One part is to be both landing leg and gear cover under each rotor of a toy quadcopter, 200,000 a year. Origin: rotor axis on the body's seam, +x outboard; ground at z −36.

- Closes a drum whose rim is at −6.5: 11.8 mm inner and 12.8 outer radius, with a lobe of 5.2 mm outer radius at x −12.3.
- Inside: a gear 20.3 mm across, down to −7.5; a motor shaft with a 4.1 mm pinion at x −11.55, down to −7.8.
- The idle rotor's 3.0 mm head must come to rest at −8.0.
- Screws from below: two 1.4 × 6 at radius 11.3, ±45°, heads seated at −8.3; one 1.7 × 8 at x −20.2, in a pocket 4.2 mm wide with its roof at −3.2, which runs inboard through the lobe's wall to the motor's cup at x −16.6.
- Hard landing: 125 N up on one foot. Grass and grit; owners replace it.
- The maker is a toy moulder, with one side slide per mould at most.

A hard landing decides the material: polypropylene yields and recovers where a stiffer plastic would crack. It is moulded in one piece with the cover.

The leg is a channel open inboard, so a single slide forms it. It tapers from 7.6 × 8.2 mm with 1.9 mm walls to 5.5 × 5.4 mm at the foot, which stands almost under the rotor axis. With 125 N on the foot, 7.5 mm from the root's neutral axis, and a section modulus of about 44 mm³, bending is 21 MPa; direct load adds 3. That is close to polypropylene's limit, so it needs a drop test. Two gussets carry the channel's flanks into the cover.

The cover's floor is 1.0 mm, and 1.5 on the outboard side, which carries the leg. Three lips, 1.3 mm high, centre it in the drum. A 2 mm pip with its top at −8.0 carries the idle rotor. The third screw sits in a tab stepped up into the pocket.

The model, in CadQuery:

```python
"""Leg. The leg with the dished cover that closes the gear drum from below, held by a screw at each ear and one in its tab."""

import math
import cadquery as cq

SEAM = 36
WALL = 1.0
DRAFT = 0.6
PLAY = 0.03
SLIP = 0.1
CLEAR = 0.3
POD_R = 13.5
POD_DEPTH = 6.5
POD_BLEND_R = 5
POD_DRAFT = 3
POD_TAPER = 6
TOWER_X = -12.3
MODULE = 0.3
PINION_TEETH = 11
GEAR_TEETH = 66
MOTOR_X = -MODULE * (PINION_TEETH + GEAR_TEETH) / 2
GEAR_Z = -7.2
SHAFT_HEAD_H = 0.5
COVER_R = 12.7
COVER_H = 2.8
COVER_EDGE_R = 1.8
COVER_LOBE_R = 5.0
COVER_POCKET_R = 10.9
COVER_POCKET_LOBE_R = 3.4
TAIL_W = 3.8
COVER_FLOOR = 1.5  # under the leg and the screws
COVER_STEP_X = 2.4
PIP_D = 2
TAIL_T = 1.5
TAIL_TOP = -3.2
TAIL_X = -16.8
LIP_ANGLES = (0, 90, 270)
LIP_SPAN = 44
LIP_H = 1.3
EAR_ANGLE = 45
EAR_R = 14
EAR_W = 3
EAR_ABOVE = 1.1
EAR_BELOW = 1.8
EAR_SCREW_R = 11.3
LEG_ROWS = [(-8.5, 3.7, 11.3, 8.2, 1.9), (-SEAM, -2.2, 3.3, 5.4, 1.0)]
LEG_EDGE_R = 0.6
GUSSET_Y = 2.9
GUSSET_T = 1.2
GUSSET_H = 4.4
FOOT_T = 1.6
COVER_CLEAR_D = 1.6
COVER_HEAD_D = 2.9
CLEAR_D = 1.9
LEG_SCREW_X = -20.2


def tan(degrees):
    return math.tan(math.radians(degrees))


def post(diameter, start, end, draft=DRAFT):
    """A drafted round post along z that has this diameter at start and widens toward end."""
    height = abs(end - start)
    cone = cq.Solid.makeCone(diameter / 2, diameter / 2 + height * tan(draft), height,
                             cq.Vector(0, 0, start), cq.Vector(0, 0, 1 if end > start else -1))
    return cq.Workplane(obj=cone)


def keyhole(radius, lobe_x, lobe_radius, blend, z):
    """A circle about the shaft, blended into a smaller one about the motor."""
    far, near = radius + blend, lobe_radius + blend
    x = (far ** 2 - near ** 2 + lobe_x ** 2) / (2 * lobe_x)
    centre, lobe = cq.Vector(x, math.sqrt(far ** 2 - x ** 2), 0), cq.Vector(lobe_x, 0, 0)
    a, b = centre * (radius / far), lobe + (centre - lobe) * (lobe_radius / near)
    mid = centre + ((a + b) * 0.5 - centre).normalized() * blend
    return (
        cq.Workplane("XY", origin=(0, 0, z))
        .moveTo(a.x, -a.y)
        .threePointArc((radius, 0), (a.x, a.y))
        .threePointArc((mid.x, mid.y), (b.x, b.y))
        .threePointArc((lobe_x - lobe_radius, 0), (b.x, -b.y))
        .threePointArc((mid.x, -mid.y), (a.x, -a.y))
        .close()
    )


def tapered_keyhole(radius, lobe_radius, blend, start, end, draft):
    """A drum with a lobe for the motor, which narrows by draft from start to end."""
    inset = abs(end - start) * tan(draft)
    wide = keyhole(radius, TOWER_X, lobe_radius, blend, start).val()
    narrow = keyhole(radius - inset, TOWER_X, lobe_radius - inset, blend + inset, end).val()
    return cq.Workplane(obj=cq.Solid.makeLoft([wide, narrow], True))


def leg_body(channel=False):
    """The tapered leg, or the channel in it, which runs out inboard."""
    sections = []
    for z, x0, x1, width, thickness in LEG_ROWS:
        wall, inboard, spread = (thickness, 2 * WALL, SLIP) if channel else (0, 0, 0)
        half = width / 2 - wall
        section = cq.Wire.makePolygon(
            [cq.Vector(x1 - wall, -half, z), cq.Vector(x1 - wall, half, z),
             cq.Vector(x0 - inboard, half + spread, z), cq.Vector(x0 - inboard, -half - spread, z)],
            close=True,
        )
        sections.append(section.fillet2D(LEG_EDGE_R, section.Vertices()))
    body = cq.Workplane(obj=cq.Solid.makeLoft(sections))
    if channel:
        bottom, top = FOOT_T - SEAM, -POD_DEPTH - COVER_H
        body = body.intersect(
            cq.Workplane("XY", origin=(0, 0, bottom)).box(2 * SEAM, 2 * SEAM, top - bottom, centered=(True, True, False))
        )
    return body


spigot, underside = POD_R - WALL - POD_DEPTH * tan(POD_TAPER) - SLIP / 2, -POD_DEPTH - COVER_H
leg = tapered_keyhole(COVER_R, COVER_LOBE_R, POD_BLEND_R, -POD_DEPTH, underside, POD_DRAFT)
leg = leg.faces("<Z").edges().fillet(COVER_EDGE_R)

# Screw tab, stepped up into a pocket of the arm
tab = (
    cq.Workplane("XY", origin=(0, 0, TAIL_TOP))
    .moveTo(TAIL_X, -TAIL_W / 2)
    .lineTo(TAIL_X, TAIL_W / 2)
    .lineTo(LEG_SCREW_X, TAIL_W / 2)
    .threePointArc((LEG_SCREW_X - TAIL_W / 2, 0), (LEG_SCREW_X, -TAIL_W / 2))
    .close()
    .extrude(-TAIL_T)
)
step = (
    cq.Workplane("XZ")
    .polyline([(TAIL_X, TAIL_TOP), (TAIL_X - TAIL_T, TAIL_TOP), (TAIL_X - TAIL_T, -POD_DEPTH), (TAIL_X, -POD_DEPTH - TAIL_T),
               (TAIL_X + TAIL_T, -POD_DEPTH - TAIL_T), (TAIL_X + TAIL_T, -POD_DEPTH), (TAIL_X, -POD_DEPTH)])
    .close()
    .extrude(TAIL_W / 2, both=True)
)
leg = leg.union(tab).union(step).union(leg_body())
leg = leg.faces("<Z").edges().fillet(LEG_EDGE_R / 2)
leg = leg.cut(leg_body(channel=True))

# Gussets carry the channel's flanks across the cover
root = LEG_ROWS[0][1] + WALL
for y in (-GUSSET_Y, GUSSET_Y):
    gusset = (
        cq.Workplane("XZ", origin=(0, y, 0))
        .polyline([(MOTOR_X, underside + SLIP), (root, underside - GUSSET_H), (root, underside + SLIP)])
        .close()
        .extrude(GUSSET_T / 2, both=True)
    )
    leg = leg.union(gusset)

pocket = keyhole(COVER_POCKET_R, MOTOR_X, COVER_POCKET_LOBE_R, WALL, -POD_DEPTH).extrude(WALL - COVER_H)
pocket = pocket.cut(
    cq.Workplane("XY", origin=(COVER_STEP_X, 0, underside))
    .box(COVER_R, 2 * COVER_R, COVER_FLOOR, centered=(False, True, False))
)
leg = leg.cut(pocket)

# The idle rotor stands on a pip, which also backs the shaft while a propeller is fitted
leg = leg.union(post(PIP_D, GEAR_Z - SHAFT_HEAD_H - CLEAR, underside + WALL / 2))

# Ears outside the drum's wall and lips inside it
ear = (
    cq.Workplane("XY", origin=(COVER_R - WALL, 0, -POD_DEPTH - EAR_BELOW))
    .box(EAR_R - COVER_R + WALL, EAR_W, EAR_BELOW + EAR_ABOVE, centered=(False, True, False))
    .faces(">X").edges().fillet(LEG_EDGE_R)
    .cut(cq.Workplane("XY", origin=(0, 0, -POD_DEPTH)).circle(COVER_R + 3 * SLIP).extrude(POD_DEPTH))
)
for side in (-1, 1):
    leg = leg.union(ear.rotate((0, 0, 0), (0, 0, 1), side * EAR_ANGLE))

lip = (
    cq.Workplane("XZ")
    .polyline([(COVER_POCKET_R + PLAY, -POD_DEPTH), (spigot, -POD_DEPTH),
               (spigot - SLIP / 2, LIP_H - POD_DEPTH), (COVER_POCKET_R + SLIP, LIP_H - POD_DEPTH)])
    .close()
    .revolve(LIP_SPAN, (0, 0, 0), (0, 1, 0))
)
for angle in LIP_ANGLES:
    leg = leg.union(lip.rotate((0, 0, 0), (0, 0, 1), angle - LIP_SPAN / 2))

leg = leg.cut(
    cq.Workplane("XY", origin=(LEG_SCREW_X, 0, -POD_DEPTH)).circle(CLEAR_D / 2).extrude(POD_DEPTH, both=True)
)
seat = cq.Workplane("XY", origin=(EAR_SCREW_R, 0, -POD_DEPTH - EAR_BELOW))
screw = seat.circle(COVER_HEAD_D / 2).extrude(-COVER_H).union(
    cq.Workplane("XY", origin=(EAR_SCREW_R, 0, -POD_DEPTH - EAR_BELOW)).circle(COVER_CLEAR_D / 2).extrude(COVER_H)
)
for side in (-1, 1):
    leg = leg.cut(screw.rotate((0, 0, 0), (0, 0, 1), side * EAR_ANGLE))

result = leg
```
